Fitters reach the motor leads inside a robot's hollow arm link through an opening in its side. Cover that opening.

From its centre, the opening is 220 × 70 mm with 20 mm corner radii. It lies in a flat, milled frame of 284 × 104 mm with rounded corners. The frame has M5 threads at ±130 along and ±38 across.

The link swings fast, so weight counts a little. The cover carries no load beyond its own, but welding spatter hits it and hoses may brush past. It comes off for service perhaps twice a year. Build rate: 12 a year, one on each robot.

With a flat frame and no load, a flat plate will do. I laser-cut it from 2 mm 5052-H32 aluminium, which weighs about 150 g; steel would be nearly three times that on a link that swings.

At 280 × 100 mm it stops 2 mm inside the frame's edge all round, so no rim overhangs to catch a hose. It overlaps the opening by 30 mm at the ends and 15 mm along the sides. The 14 mm corner radii follow the frame.

Four 5.5 mm holes match the M5 threads, with 10 mm from hole centre to end and 12 mm to side. Paint finishes it. It keeps spatter and fingers out, but without a gasket it isn't watertight.

The part in build123d (millimetres):

```python
"""Arm hatch."""

from functools import cache
from build123d import *

def grid(xs, ys):
    return [(x, y) for x in xs for y in ys]


def pair(size):
    return (-size, size)


CLEAR = {3: 3.4, 4: 4.5, 5: 5.5, 6: 6.6, 8: 9, 10: 11, 12: 13.5, 16: 17.5}
ARM_HATCH_SCREWS = grid(pair(130), pair(38))
ORIGIN = ((0, 0),)
CUT = Mode.SUBTRACT


def blocks(w, h, z0, z1, spots=ORIGIN, r=0, on=Plane.XY, mode=Mode.ADD):
    with BuildSketch(on.offset(z0)) as sketch:
        with Locations(*spots):
            RectangleRounded(w, h, r) if r else Rectangle(w, h)
    extrude(sketch.sketch, z1 - z0, dir=on.z_dir, mode=mode)


def rounds(d, z0, z1, spots=ORIGIN, on=Plane.XY, mode=Mode.ADD):
    with BuildSketch(on.offset(z0)) as sketch:
        with Locations(*spots):
            Circle(d / 2)
    extrude(sketch.sketch, z1 - z0, dir=on.z_dir, mode=mode)


def holes(d, z0, z1, spots=ORIGIN, on=Plane.XY):
    rounds(d, z0, z1, spots, on, CUT)


@cache
def make_arm_hatch():
    with BuildPart() as cover:
        blocks(280, 100, 0, 2, r=14)
        holes(CLEAR[5], 0, 2, ARM_HATCH_SCREWS)
    return cover.part


result = make_arm_hatch()
```
